- Takes a toothed belt's pull into the input shaft of a robot's wrist reducer.
- Datum: the flat face of the bearing cap, plus outward along the shaft.
- Belt: HTD 5M, 9 mm wide, lying from 6.5 to 15.5. The motor's pulley has 28 teeth and a flange on its outer side; this one must turn at 28/32 of its speed. The belt is put on from outside.
- The cap's nose, Ø32, stands out to 17. In it are two 6901 bearings, 12 × 24 × 6, behind a Ø20 mouth; the outer one's inner ring, Ø15.8 outside, ends at 15 and must be clamped by this piece.
- Shaft: Ø12, light press fit, ending at 27, with a 4 × 10 key centred at 20.6. An M4 screw with a Ø20 washer bears on the pulley's end.
- A cover's ceiling lies at 34.
- Torque 4.3 N m at peak, 3,200 rpm. Dry. 600 a year.

The belt has to run over the bearings, not beyond them, so the pulley is a cup that slips over the cap's nose. I turn it from 6061-T6 and mill the 32 grooves. The tips are Ø49.8.

The Ø34 recess clears the nose by 1 mm all round and by 1 mm at its end. A hub of Ø15.5 stands 3 mm out of the recess floor and presses on the inner ring alone, not on the outer one.

The only flange, Ø56, is on the inner side. The belt slides on from outside, and the motor pulley's flange guards the other edge. Outside the teeth the body drops to Ø42, below the groove floors at about Ø45.4, so the cutter enters freely. At the other end it runs out over a Ø44 seat. Against a solid flange any milling cutter would leave the grooves a rounded end, and the belt, only 0.5 mm from the flange, would ride up on it. So the flange is a separate ring, also of 6061-T6, Ø56 outside, Ø44 inside and 4 mm thick, pressed (H7/r6) onto the seat against the teeth once the grooves are milled right through. Its bore is chamfered 0.5 mm at both ends, to clear the seat's corner. It is made as a piece of its own, and the model shows the pulley without it.

The key carries 4.3 / 0.006 = 720 N on 6 × 1.5 mm, or 80 MPa, which the aluminium bears.

The model, in CadQuery:

```python
"""J5 driven pulley. z = 0 is its outer end, 28 outward of the bearing cap's flat face; z runs inward, toward the cap."""

import math
import cadquery as cq

LEAD_IN = 0.5


def polar(radius, angle, centre=(0, 0)):
    return centre[0] + radius * math.cos(math.radians(angle)), centre[1] + radius * math.sin(math.radians(angle))


J5_KEY = 4
BELT_PITCH = 5
PULLEY_TEETH = 32
GROOVE = (2.2, 1.6, 7, 0.5)  # HTD 5M: depth, radius of the floor, flare of the flanks, radius of the tips
PULLEY_TIPS = round(PULLEY_TEETH * BELT_PITCH / math.pi - 1.14, 2)
OUTSIDE = [(42, 11), (PULLEY_TIPS, 22), (44, 26)]  # the last step, r6, is the seat of the flange ring, a piece of its own
INSIDE = [(12, 13), (34, 26)]
PULLEY_HUB, PULLEY_WEB = 15.5, 10  # the hub clamps the bearings' inner rings


def keyway_top(bore, key):
    return bore / 2 + key / 2 - 0.2  # DIN 6885


def belt_groove(tips, length):
    """The groove that lies on +x: a round floor, flared flanks and rounded tips."""
    deep, floor, flare, tip = GROOVE
    middle = (tips / 2 - deep + floor, 0)
    beside = polar(floor + tip, 90 + flare, middle)
    along = polar(1, flare)
    ahead = beside[0] * along[0] + beside[1] * along[1]
    reach = math.sqrt(ahead ** 2 + (tips / 2 - tip) ** 2 - math.hypot(*beside) ** 2) - ahead
    u, v = polar(reach, flare, beside)

    # the tip's arc ends where its tangent runs out to a circle of radius 1.8 beyond the teeth
    du, dv = tips / 2 + 2 - u, 3 - v
    leave = math.degrees(math.atan2(dv, du) - math.acos((1.8 + tip) / math.hypot(du, dv)))
    tip_end = polar(tip, leave, (u, v))
    tip_middle = polar(tip, (leave + flare - 90) / 2, (u, v))
    tip_start = polar(tip, flare - 90, (u, v))
    floor_end = polar(floor, 90 + flare, middle)
    mouth = polar(0.2, leave + 90, tip_end)
    outer = (tips / 2 + 1, mouth[1])

    def across(p):
        return p[0], -p[1]

    return (
        cq.Workplane("XY")
        .moveTo(*outer)
        .lineTo(*mouth)
        .lineTo(*tip_end)
        .threePointArc(tip_middle, tip_start)
        .lineTo(*floor_end)
        .threePointArc((middle[0] - floor, 0), across(floor_end))
        .lineTo(*across(tip_start))
        .threePointArc(across(tip_middle), across(tip_end))
        .lineTo(*across(mouth))
        .lineTo(*across(outer))
        .close()
        .extrude(length)
    )


(flange, teeth_start), (_, teeth_end), (ring_seat, length) = OUTSIDE
(bore, hub), (recess, _) = INSIDE

# (radius, z) up the outside and back down the bore
half_section = [
    (flange / 2 - LEAD_IN, 0),
    (flange / 2, LEAD_IN),
    (flange / 2, teeth_start),
    (PULLEY_TIPS / 2 - LEAD_IN, teeth_start),
    (PULLEY_TIPS / 2, teeth_start + LEAD_IN),
    (PULLEY_TIPS / 2, teeth_end - LEAD_IN),
    (PULLEY_TIPS / 2 - LEAD_IN, teeth_end),
    (ring_seat / 2, teeth_end),
    (ring_seat / 2, length - LEAD_IN),
    (ring_seat / 2 - LEAD_IN, length),
    (recess / 2 + LEAD_IN, length),
    (recess / 2, length - LEAD_IN),
    (recess / 2, PULLEY_WEB),
    (PULLEY_HUB / 2, PULLEY_WEB),
    (PULLEY_HUB / 2, hub),
    (bore / 2 + LEAD_IN, hub),
    (bore / 2, hub - LEAD_IN),
    (bore / 2, LEAD_IN),
    (bore / 2 + LEAD_IN, 0),
]
body = cq.Workplane("XZ").polyline(half_section).close().revolve(360, (0, 0), (0, 1))

groove = belt_groove(PULLEY_TIPS, length).val()
grooves = (
    cq.Workplane("XY")
    .polarArray(0, 0, 360, PULLEY_TEETH)
    .eachpoint(lambda place: groove.moved(place))
)

keyway = (
    cq.Workplane("XY", origin=(0, 0, -1))
    .box(keyway_top(bore, J5_KEY), J5_KEY, 22, centered=(False, True, False))
)

result = body.cut(grooves).cut(keyway)
```
